The position sensor of a micro servo reads a sliding contact that bridges two printed tracks, one carbon and one silver. Design that contact. Datum: middle of the slider's flat underside; x along the stroke, z up; mm.

- Tracks: at z -1.125, each 1.0 wide, centred at y ±0.65.
- Contact line at x 2.1, within 0.1.
- About 50 mN on each track, steady while the slider floats 0.04 up or down; one speck of dirt must not break the circuit.
- Mounting: a peg 0.45 × 1.1 at x -1.55, whose finished head covers 0.85 × 1.5, and a straight fence at x -2.1.
- Nothing beyond x 2.6, where an end wall comes close.
- Moves both ways at up to 85 mm/s, in damp indoor air.
- 200,000 a year.

Steady pressure calls for a soft spring with a large deflection. Each finger is spring-hard phosphor bronze, 0.06 mm thick and 0.3 wide, and reaches 3.0 mm from its bend to the track. It is formed 9° lower than it sits, about 0.48 mm at the tip, so a float of 0.04 changes the force by less than a tenth.

Two fingers press on each track, about 24 mN apiece, and if one lifts on dirt the other still conducts. Bending stress is 0.024 × 3.0 / (0.3 × 0.06² / 6) = 400 MPa, which spring-hard strip bears.

The fingers slope down at 20° and turn up again over a 0.2 mm radius, so they slide both ways without digging in. They end about 0.13 mm short of the limit.

The 2.0 mm wide plate butts against the fence, and its window clears the peg by 0.04 mm in all. Stamping makes plate and fingers in one piece, and gold plating keeps the contact from tarnishing.

CAD program (build123d, mm):

```python
"""Wiper, drawn as it sits on the tracks; its fingers are formed 9 degrees lower than drawn.

Its top face lies at z = 0; four fingers slope down to the tracks.
"""

import math
from build123d import *

TRACK_Y = 0.65
TRACK_T = 0.025
AXIS_Z = 2.5
SLIDER_L = 4.8
SLIDER_UNDER = 1.35
PEG_X = -1.55
PEG_L = 0.45
PEG_W = 1.1
FENCE_L = 0.3
WIPER_T, WIPER_R, WIPER_PLAY = 0.06, 0.2, 0.04
WIPER_FROM, WIPER_ROOT, WIPER_BEND = FENCE_L - SLIDER_L / 2, -1.0, -0.9
FINGER_W, FINGER_SLIT, FINGER_SLOPE, FINGER_TURN, FINGER_TIP = 0.3, 0.1, 20, 60, 0.25
FINGER_YS = sorted(side * TRACK_Y + way * (FINGER_W + FINGER_SLIT) / 2 for side in (-1, 1) for way in (-1, 1))
WIPER_W = 2 * FINGER_YS[-1] + FINGER_W
WIPER_DROP = AXIS_Z - SLIDER_UNDER - TRACK_T
FINGER_L = (WIPER_DROP - WIPER_T - (2 * WIPER_R + WIPER_T) * (1 - math.cos(math.radians(FINGER_SLOPE)))) / math.sin(math.radians(FINGER_SLOPE))


def across(x):
    """The plane square to the stroke at x; its own x and y are the wiper's y and z."""
    return Plane.YZ.offset(x)


middle_r = WIPER_R + WIPER_T / 2
with BuildPart() as wiper:
    with BuildSketch():
        with Locations((WIPER_FROM, 0)):
            Rectangle(WIPER_ROOT - WIPER_FROM, WIPER_W, align=(Align.MIN, Align.CENTER))
        with Locations((PEG_X, 0)):
            RectangleRounded(PEG_L + WIPER_PLAY, PEG_W + WIPER_PLAY, WIPER_PLAY, mode=Mode.SUBTRACT)
    extrude(amount=-WIPER_T)
    for y in FINGER_YS:
        with BuildLine(Plane.XZ.offset(-y)) as path:
            root = Line((WIPER_ROOT, -WIPER_T / 2), (WIPER_BEND, -WIPER_T / 2))
            knee = JernArc(root @ 1, (1, 0), middle_r, -FINGER_SLOPE)
            leg = PolarLine(knee @ 1, FINGER_L, -FINGER_SLOPE)
            toe = JernArc(leg @ 1, leg % 1, middle_r, FINGER_TURN)
            PolarLine(toe @ 1, FINGER_TIP, FINGER_TURN - FINGER_SLOPE)
        with BuildSketch(across(WIPER_ROOT)), Locations((y, -WIPER_T / 2)):
            Rectangle(FINGER_W, WIPER_T)
        sweep(path=path.wire())

result = wiper.part
```
